Design the grip by which an operator cranks a 152 mm handwheel, in small exact steps or many quick turns, to feed a surface grinder's saddle or head. It stands square on the wheel's aluminium rim, 66 mm from the axis, where the rim is 18 mm wide and has an M8 thread 14 mm deep; nothing else limits its room. The hand pushes with up to 50 N, about 50 mm from the rim at worst, hands are often gritty with grinding dust, and 120 grips are needed a year.

The grip is one piece with its stud, turned from free-cutting steel bar and polished. There is no joint or sleeve for grit to get into.

It stands 62 mm off the rim. The outer end is a ball shape of 23 mm diameter that fits the palm for quick turning. From there the grip narrows to a waist of about 10.5 mm, where two fingers can hold it for small steps, and flares again to a 13 mm foot.

The foot's flat shoulder seats on the rim, so the push is carried by the shoulder as well as the thread. The weakest section is the relief behind the M8 thread, 6.2 mm across. Even if it took the whole moment alone, it would see 50 N x 50 mm / 23.4 mm³ = 107 N/mm², which this steel bears easily.

The stud is 12 mm long, so it can't reach the bottom of the thread before the shoulder seats. Nothing in its shape keeps it from unscrewing: the grip can't turn on its stud, so in clockwise cranking the hand rubs round it and drags the right-hand thread loose. The stud is therefore set in with medium-strength thread locker, on threads free of oil and grit, and the locker cures before the wheel is cranked. Even if the full 50 N dragged at the ball's 11.5 mm radius, it would turn the stud with only 0.6 N m, and such a locker holds an M8 thread against several.

The model, in CadQuery:

```python
"""Feed handle."""

import math
import cadquery as cq

HANDLE_STUD = 12  # set in with medium-strength thread locker
FEED_GRIP = (62, 23)


def threaded(d, pitch, shoulder, tip):
    """The profile of an outside thread, from its relief at a shoulder to its chamfered tip."""
    way, deep, relief = math.copysign(1, tip - shoulder), round(0.7 * pitch, 1), math.ceil(3 * pitch) / 2
    return [(d / 2 - deep, shoulder), (d / 2 - deep, shoulder + way * relief), (d / 2, shoulder + way * relief), (d / 2, tip - way * deep), (d / 2 - deep, tip)]


def handle(long, d):
    r = d / 2
    return (
        cq.Workplane("XZ")
        .moveTo(0, long)
        .threePointArc((r * math.sqrt(0.5), long - r + r * math.sqrt(0.5)), (r, long - r))
        .tangentArcPoint((0.36 * d, 0.52 * long), relative=False)
        .tangentArcPoint((6.5, 4), relative=False)
        .polyline([(6.5, 0), *threaded(8, 1.25, 0, -HANDLE_STUD), (0, -HANDLE_STUD)], includeCurrent=True)
        .close()
        .revolve(360, (0, 0, 0), (0, 1, 0))
    )


def make_feed_handle():
    return handle(*FEED_GRIP)


result = make_feed_handle()
```
